Two flanged ball bearings, 6.35 x 15.875 x 4.98 mm, sit in the ends of one 29 mm long bore with their 1.07 mm flanges outside it. They guide a rover's steering or differential shaft, ground to 6.34 mm. This part keeps their inner rings apart, so that a load along the shaft cannot squeeze the balls sideways. The rings are 8.35 mm across, and the shields beside them are recessed 0.3 mm and must not be rubbed. It carries up to 60 N lengthwise and turns with the shaft. It has to slip over the shaft by hand; 100 a year are used.

The length is what matters. Over the bearings' outer faces the stack is 29 + 2 x 1.07 = 31.14 mm, and two bearings take 9.96 mm of it, which leaves 21.18 mm. Shorter, and the inner rings would be pushed inward against the balls.

The outside is 8.4 mm, so the end covers the inner ring's face and stays off the fixed outer ring. The bore is 6.5 mm, 0.16 mm over the shaft, since the bearings do the guiding. The wall of 0.95 mm sees under 3 MPa at 60 N.

It is turned from C360 brass, which cuts to a clean, square end and does not rust against the steel shaft. Facing and parting off in one clamping keeps both ends parallel.

CAD program (CadQuery, mm):

```python
"""Bearing spacer."""

import cadquery as cq

STEER_BEARING, BEARING_FLANGE = (6.35, 15.875, 4.98), (17.5, 1.07)  # FR4ZZ
BLOCK_L = 29
SPACER_BORE = 6.5
RING_BOSS = 8.4                                # bears on a bearing's inner ring only
BEARING_STACK = BLOCK_L + 2 * BEARING_FLANGE[1]
BEARING_SPACER = BEARING_STACK - 2 * STEER_BEARING[2]
bore = SPACER_BORE
d = RING_BOSS
length = BEARING_SPACER

result = cq.Workplane("XY").circle(d / 2).circle(bore / 2).extrude(length)
```
